This piece holds the battery inside a prosthetic forearm and carries what lies round it. Datum: wrist centre, z toward the hand, y toward the removable cover.

- Two pouch cells, 34 x 8 x 51.5 mm and 28 g each, stacked along y from −10 to 6, centred at x −3, z −60.5. They swell with age; their lead leaves at the top. Foam tape holds one to this piece and the other to the first.
- Two fixed posts, 5.5 mm in diameter, come from the side away from the cover and end at y 6, at (x, z) = (−14, −29) and (11, −92.5), for 2.2 x 9.5 mm thread-forming screws.
- A circuit board, 1 mm thick and held by 2.2 x 6.5 mm thread-forming screws, lies at y 13, with holes at x −15.8 and 9.8, z −84.5 and −61.
- The cover needs an M3 fixing at x −3, z −35.5, facing y 22.5.
- A slip ring's shaft on the z axis ends at z −26.5, with flats 4 mm apart in x. It mustn't turn, and its lead must lift out toward +y.
- Sweat; knocks; 300 a year.

The cells, board, cover screw and shaft all need support in different directions. Sintered PA12 makes that one piece without a mould.

A tray with 1.5 mm walls leaves 0.5 mm beside the cells and 1 mm above them. Its front is open, and the side walls end 2.2 mm short of the cells' front, so the pouches can swell outward. A 7 x 5 mm window high in the back wall lets the lead through.

Two lugs lie on the posts at y 6. With 1.5 mm above the cells, the tray's top wall would touch the upper post at z −31.75, and sintered faces can stray by 0.2 mm or more, so the lug might not line up. With 1 mm, the wall stays 0.5 mm clear of the post. Four 5 mm posts carry the board, with 1.7 mm pilots for thread-forming screws. These must be no longer than 6.5 mm: they end at y 7.5, 1.5 mm short of the cells, but one of the lugs' 9.5 mm screws would go 1.5 mm into a pouch. An 8 mm boss reaches out to y 22.5 and takes a heat-set M3 insert, because the cover comes off for service.

A 3 mm thick fork stops the shaft. Its slot is 4.4 mm wide, 0.2 mm clear of each flat, with 1 mm lead-ins on the side where the shaft enters. It is open toward the cover, so the lead lifts out sideways with its plug on. A clearance of 0.1 mm would be less than sintering holds, and the fork could bind on the shaft. With 0.2 mm, the 5 mm shaft still turns no more than 9° either way.

The part in CadQuery (millimetres):

```python
"""Cell cradle."""

import cadquery as cq

PILOT = 1.7
ROTOR_END = -14.5
SLIP_SHAFT_L = 12
SLIP_FLATS = 4
SCREW_PAD = 3.3
CELL, CELL_AT, CRADLE_WALL = (34, 8, 51.5), (-3, -2, -60.5), 1.5  # two 803450 cells
CRADLE_LUGS, FORK = [(-14, -29), (11, -92.5)], (3, 0.2, 1)  # the fork's thickness, play and lead-in
POWER_BOARD_Y = 13
POWER_SCREWS = [(x, z) for z in (-84.5, -61) for x in (-15.8, 9.8)]
CRADLE_SEAT = (-3, 25.8, -35.5)  # a point on the forearm's skin


def side(y):
    """A workplane for side profiles: x across, z up. Negative extrusions go toward +y."""
    return cq.Workplane("XZ", origin=(0, y, 0))


def block(x0, x1, y0, y1, z0, z1):
    return cq.Workplane("XY").box(x1 - x0, y1 - y0, z1 - z0, centered=False).translate((x0, y0, z0))


CRADLE_Y = (CELL_AT[1] - CELL[1] - 0.8, CELL_AT[1] + CELL[1])  # open in front, so that the cells can swell
ANCHOR_Z = ROTOR_END - SLIP_SHAFT_L

x, _, z = CELL_AT
x0, x1 = x - CELL[0] / 2 - 0.5, x + CELL[0] / 2 + 0.5
z0, z1 = z - CELL[2] / 2 - 0.5, z + CELL[2] / 2 + 1  # the top wall stays 0.5 clear of the upper post
(y0, y1), wall = CRADLE_Y, CRADLE_WALL
back = y1 + wall
fork_t, play, lead_in = FORK
half = SLIP_FLATS / 2 + play

cradle = block(x0 - wall, x1 + wall, y0 + 3, back, z0 - wall, z1 + wall).cut(block(x0, x1, y0, y1, z0, z1))

for lug_x, lug_z in CRADLE_LUGS:
    root_z = z0 if lug_z < z else z1
    lug = side(y1).center(lug_x, (lug_z + root_z) / 2).slot2D(abs(lug_z - root_z) + 6, 6, 90).extrude(-wall)
    cradle = cradle.union(lug)
cradle = cradle.cut(side(y1).pushPoints(CRADLE_LUGS).circle(2.4 / 2).extrude(-wall))

# a fork keeps the slip ring's shaft from turning; it is open toward the cover, so that the lead lifts out
fork_slot = (
    side(-3.2)
    .polyline([
        (-half, ANCHOR_Z),
        (half, ANCHOR_Z),
        (half, ANCHOR_Z + fork_t - lead_in),
        (half + lead_in, ANCHOR_Z + fork_t),
        (-half - lead_in, ANCHOR_Z + fork_t),
        (-half, ANCHOR_Z + fork_t - lead_in),
    ])
    .close()
    .extrude(-10)
)
cradle = (
    cradle
    .union(block(-5.5, 5.5, -6.5, -4.5, z1 + wall, ANCHOR_Z + fork_t))
    .union(block(-5.5, 5.5, -6.5, 3.5, ANCHOR_Z, ANCHOR_Z + fork_t))
    .cut(fork_slot)
)

# posts for the power board
cradle = (
    cradle
    .union(side(back).pushPoints(POWER_SCREWS).circle(5 / 2).extrude(-(POWER_BOARD_Y - back)))
    .cut(side(POWER_BOARD_Y).pushPoints(POWER_SCREWS).circle(PILOT / 2).extrude(6))
)

# insert boss
seat_x, seat_y, seat_z = CRADLE_SEAT
boss_y = seat_y - SCREW_PAD
cradle = (
    cradle
    .union(side(boss_y).center(seat_x, seat_z).circle(8 / 2).extrude(boss_y - back))
    .cut(side(boss_y).center(seat_x, seat_z).circle(4 / 2).extrude(4.2))
)

cradle = cradle.cut(block(x - 12, x - 5, y0, back, z1 - 5, z1))  # way for the cells' lead

result = cradle
```
